A worm gearmotor sets a robotic mower's cutting height. This bracket holds it inside the sealed housing. 20,000 are needed a year.

Datum: the gearmotor's shaft axis, which is horizontal, and its mounting face.
- Gearmotor: a 13 mm boss round the shaft; four M4 holes, 35 mm ahead of the axis and 13 mm behind it, each 15 mm above and below.
- Housing: two screw bosses, level, 30 mm below the axis, 32 mm ahead of it and 12 mm behind, 17 mm from the mounting face on the shaft's side. Screws 4.2 mm.
- A coupling, 16 mm across, begins 3.5 mm from the face.
- Torque: 3.5 N m.
- The driven shaft runs in the housing's own holes, so the motor must be able to shift about 0.5 mm in the level plane to line up before it is fixed. The coupling takes up errors in height.

The two faces stand square to each other, so one bend makes the part: a leg against the gearmotor and a foot on the bosses.

The torque acts in the plane of the leg, where sheet is stiff, and reaches the foot's screws, 44 mm apart, as 3.5 / 0.044 = 80 N each. Galvanised steel 2 mm thick is ample and leaves 1.5 mm to the coupling. Inside a dry housing zinc is protection enough.

A 13.1 mm hole locates the gearbox on its boss, so the four M4 screws only clamp. The foot's holes are 5.4 mm for 4.2 mm screws. That gives 0.6 mm of level shift each way: the motor lines up with the shaft, and then the foot is tightened.

The leg is 51 mm high and the foot 26 mm wide, over a length of 62 mm, which covers all six screws. A progressive die pierces, bends and cuts it off.

The part in OpenSCAD (millimetres):

```openscad
/*
Motor bracket.

Drawn with x = 0 at the shaft's axis and x to the rear, y = 0 at the mounting face, and z = 0 under the foot, 30 mm below the axis.
SPINE_FLOOR, PIVOT_X, PIVOT_Z, HEIGHT_FACE_Y and BRACKET_SCREWS are places in the whole mower, from which the part's own sizes are worked out.
*/

$fn = 96;
eps = 0.01;

WALL = 3;
CLEAR = 4.6;
SPINE_FLOOR = [[-420, 130], [-137, 130], [-121, 120], [-20, 120]];
PIVOT_X = -68;
PIVOT_Z = [113, 153];
HEIGHT_FACE_Y = -2;  // mounting face of the height motor
HEIGHT_HOLES = [for (x = [-35, 13], z = [-15, 15]) [x, z]];
BRACKET_T = 2;
HEIGHT_PILOT = 13;  // the gearbox's boss, which the bracket locates
BRACKET_CLEAR = 5.4;  // lets the drive line up with its shaft before the feet are screwed down
BRACKET_SCREWS = [[-100, 15], [-56, 15]];

BRACKET_Z = SPINE_FLOOR[len(SPINE_FLOOR) - 1][1] + WALL;

BRACKET_SPAN = [-42, 20];
BRACKET_FOOT = 26;
BRACKET_LEG = 51;
BRACKET_BEND = 2;

shaft = PIVOT_Z[1] - BRACKET_Z;

// (x, distance from the outer face, diameter) in the foot, and (x, height, diameter) in the leg.
foot_holes = [for (s = BRACKET_SCREWS) [s[0] - PIVOT_X, s[1] - HEIGHT_FACE_Y, BRACKET_CLEAR]];
leg_holes = concat(
    [[0, shaft, HEIGHT_PILOT + 0.1]],
    [for (h = HEIGHT_HOLES) [h[0], shaft + h[1], CLEAR]]
);

module through(d, length) {
    translate([0, 0, -eps]) cylinder(d = d, h = length + 2 * eps);
}

// Sheet bent square: its foot lies on z = 0 toward +y, its leg rises with the outer face at y = 0.
module angle_strip(foot, leg, t, r, x0, x1) {
    c = r + t;
    translate([x0, 0, 0])
        rotate([90, 0, 90])
            linear_extrude(x1 - x0)
                polygon(concat(
                    [for (a = [180:3:270]) [c + c * cos(a), c + c * sin(a)]],
                    [[foot, 0], [foot, t]],
                    [for (a = [270:-3:180]) [c + r * cos(a), c + r * sin(a)]],
                    [[t, leg], [0, leg]]
                ));
}

difference() {
    angle_strip(BRACKET_FOOT, BRACKET_LEG, BRACKET_T, BRACKET_BEND, BRACKET_SPAN[0], BRACKET_SPAN[1]);
    for (h = foot_holes)
        translate([h[0], h[1], 0]) through(h[2], BRACKET_T);
    for (h = leg_holes)
        translate([h[0], 0, h[1]]) rotate([-90, 0, 0]) through(h[2], BRACKET_T);
}
```
